- One of two blades on a spraying drone's rotor that turns clockwise, seen from above. It folds back for transport and swings open by itself.
- Pivot: an upright 6 mm pin, 39 mm from the rotor's axis, in a bronze bush 10 mm outside and 8 mm long that sits in the blade.
- The root lies between two washers of 18 mm, 8 mm apart; the upper one is sprung.
- Stop: a flat rib end, 15 mm wide, 11 mm from the pivot toward the axis. It must stop the blade 93.5° to each side of open.
- Room: neighbouring rotor axes are 825 mm apart, so the tip may reach 395 mm from its own axis. The arm's top lies 21.6 mm under the root's mid-plane beside the motor; farther out, 300 to 362 mm from the axis, the arm's lock sleeve rises to 13.6 mm under it.
- Load: 75 N of lift at full thrust, at up to 3,700 rpm.
- Crop chemicals, grit and sun.
- 1,800 a year.

Pull decides the root. The blade weighs about 52 g with its centre 170 mm from the axis, so at 3,700 rpm it pulls 0.052 × 0.17 × 387² = 1.3 kN. The eye round the bush is 21 mm across and 8 mm thick, which leaves about 88 mm² beside the bush and 15 MPa.

Straight flanks beside the eye meet the rib and stop the blade. The root then tapers into the aerofoil without a step, where a crack would start. Three narrow slots from below core the thick neck, so that it cools evenly; the ribs between them run along the pull.

The blade is 342 mm long from its pivot, for a 762 mm rotor. Its chord is 53 mm at most, which is 49 mm in plan, and its pitch falls from about 21° inboard to 10° near the tip.

It is moulded in PA6-GF30 over the bush, parted along its leading and trailing edges. Bending at full thrust is still to be tested.

CAD program (build123d, mm):

```python
"""Blade CW."""

import functools
import math
from build123d import *

BLADE_ROOT_D = 21
BLADE_ROOT_T = 8
BLADE_NECK = 12
BUSH_D = 10
RUN_OUT_X, RUN_OUT_W, RUN_OUT_T = 30, 8, 2      # the root tapers from its neck to this end inside the aerofoil
ROOT_SLOTS, ROOT_SLOT_W, ROOT_SLOT_PITCH = 3, 1.2, 5        # the neck is cored from below, behind the bush, by slots along the span
ROOT_CORE_WALL, ROOT_CORE_Z, ROOT_CORE_RAMP = 2.5, -1, 10       # beyond the neck their floors run out at this angle
BLADE = [  # along the span; leading and trailing edge in plan; their heights; thickness; how square the section is
    (8, 10, -10, 0, 0, 7.4, 1), (15, 10.5, -11, 0.2, -0.3, 6.8, 0.9), (24, 12, -14, 1.2, -2, 5.9, 0.55),
    (36, 15, -19, 3, -5.5, 5, 0.2), (54, 18, -26, 6, -10, 4.6, 0), (76, 20, -29, 8, -11, 4.3, 0),
    (110, 20.5, -28, 9.5, -8, 4.1, 0), (150, 20.5, -26, 10.5, -4, 3.8, 0), (190, 19, -23, 11.5, -0.5, 3.4, 0),
    (230, 17.5, -20, 12.5, 3.5, 3, 0), (270, 15.5, -17.5, 13.5, 6.5, 2.6, 0), (305, 13, -14, 14.5, 9.5, 2.2, 0),
    (326, 11, -11.5, 15, 11, 2, 0), (344, 8.5, -8.5, 15, 12.5, 1.8, 0)]
BLADE_L, BLADE_TIP_R = 342, 11.5
BLADE_EDGE = 0.9                # the trailing edge's land


def tan(angle):
    return math.tan(math.radians(angle))


def level(z):
    return Plane.XY.offset(z)


def outline(points, plane=Plane.XY):
    """A polygon; a point with a third number is a corner rounded by that radius."""
    if sum(a[0] * b[1] - a[1] * b[0] for a, b in zip(points, [*points[1:], points[0]])) < 0:
        points = points[::-1]
    face = Face(Wire.make_polygon([p[:2] for p in points]))
    for x, y, radius in (p for p in points if len(p) == 3):
        face = face.fillet_2d(radius, [face.vertices().sort_by_distance((x, y, 0))[0]])
    return plane * face


def pins(plane, points, d, length, mode=Mode.ADD, draft=0):
    """Round bosses that stand on a plane; draft narrows them."""
    with Locations(*(plane.location * Pos(x, y, length / 2) for x, y in points)):
        if draft:
            far = d / 2 - abs(length) * tan(draft)
            Cone(*((d / 2, far) if length > 0 else (far, d / 2)), abs(length), mode=mode)
        else:
            Cylinder(d / 2, abs(length), mode=mode)


def holes(plane, points, d, length, draft=0):
    pins(plane, points, d, length, Mode.SUBTRACT, draft)


CENTRE = [(0, 0)]


def blade_point(row, u, side, hand):
    """A point of a section, u from the leading edge (0) to the trailing edge (1), on its back (1), its face (-1) or its camber line (0)."""
    x, lead, trail, lead_z, trail_z, thickness, square = row
    foil = 2.6 * math.sqrt(u) * (1 - u)
    half = (thickness - BLADE_EDGE * u ** 0.5) / 2 * ((1 - square) * foil + square * (1 - abs(2 * u - 1) ** 4) ** 0.5) + BLADE_EDGE / 2 * u ** 0.5
    camber = 0.035 * (lead - trail) * 4 * u * (1 - u) * (1 - square)
    return Vector(x, hand * (lead + (trail - lead) * u), lead_z + (trail_z - lead_z) * u + camber + side * half)


CHORD = [0, 0.02, 0.08, 0.2, 0.35, 0.5, 0.65, 0.8, 0.92, 1]


def blade_section(row, hand):
    points = [blade_point(row, u, 1, hand) for u in CHORD[::-1]] + [blade_point(row, u, -1, hand) for u in CHORD[1:]]
    steps = [-math.sqrt(u) for u in CHORD[::-1]] + [math.sqrt(u) for u in CHORD[1:]]
    return Wire([Edge.make_spline(points, parameters=steps), Edge.make_line(points[-1], points[0])])


def even(rows, count):
    """Rows at even steps of their first number, on curves that pass through the given ones and never overshoot them."""
    rates = [[(v - u) / (b[0] - a[0]) for u, v in zip(a, b)] for a, b in zip(rows, rows[1:])]
    slopes = [rates[0], *([2 * p * q / (p + q) if p * q > 0 else 0 for p, q in zip(a, b)] for a, b in zip(rates, rates[1:])), rates[-1]]
    result = []
    for i in range(count):
        x = rows[0][0] + (rows[-1][0] - rows[0][0]) * i / (count - 1)
        k = max(j for j, row in enumerate(rows[:-1]) if row[0] <= x)
        h = rows[k + 1][0] - rows[k][0]
        t = (x - rows[k][0]) / h
        result.append([(1 + 2 * t) * (1 - t) ** 2 * a + t * (1 - t) ** 2 * h * p + t * t * (3 - 2 * t) * b + t * t * (t - 1) * h * q
                       for a, b, p, q in zip(rows[k], rows[k + 1], slopes[k], slopes[k + 1])])
    return result


BLADE_ROWS = even(BLADE, 31)


def root_taper(start, size, end_size):
    """The root in plan or from the side: parallel up to its neck, then running out."""
    side = [(start, size / 2), (BLADE_NECK, size / 2), (RUN_OUT_X, end_size / 2)]
    return outline([*side, *((x, -y) for x, y in side[::-1])])


def root_core():
    """The slots in the root's underside. The ribs between them carry the blade's pull."""
    with BuildPart() as part:
        with BuildSketch(level(ROOT_CORE_Z)) as slots:
            with GridLocations(0, ROOT_SLOT_PITCH, 1, ROOT_SLOTS):
                Rectangle(RUN_OUT_X, ROOT_SLOT_W, align=(Align.MIN, Align.CENTER))
            Circle(BUSH_D / 2 + ROOT_CORE_WALL, mode=Mode.SUBTRACT)
            fillet(slots.vertices(), 0.45)
        extrude(amount=-BLADE_ROOT_T / 2, taper=-2)
        split(bisect_by=Plane(Pos(BLADE_NECK, 0, ROOT_CORE_Z) * Rot(0, ROOT_CORE_RAMP, 0)), keep=Keep.BOTTOM)
    return part.part


@functools.cache
def blade(hand):
    """Spans along +x from its pivot; hand 1 turns anticlockwise."""
    half = BLADE_ROOT_D / 2
    with BuildPart() as part:
        with BuildSketch():
            Circle(half)
            add(root_taper(0, BLADE_ROOT_D, RUN_OUT_W))
        extrude(amount=BLADE_ROOT_T / 2, both=True, taper=2)
        extrude(Plane.XZ * root_taper(-BLADE_ROOT_D, BLADE_ROOT_T, RUN_OUT_T), BLADE_ROOT_D, both=True, mode=Mode.INTERSECT)
        add(Solid.make_loft([blade_section(row, hand) for row in BLADE_ROWS]))
        with BuildSketch(level(-20)):
            with Locations((BLADE_L, 0)):
                Rectangle(2 * BLADE_TIP_R, 60)
            with Locations((BLADE_L - BLADE_TIP_R, 0)):
                Circle(BLADE_TIP_R, mode=Mode.SUBTRACT)
        extrude(amount=50, mode=Mode.SUBTRACT)
        holes(level(-BLADE_ROOT_T / 2), CENTRE, BUSH_D, BLADE_ROOT_T)
        add(root_core(), mode=Mode.SUBTRACT)
    return part.part


result = blade(-1)
```
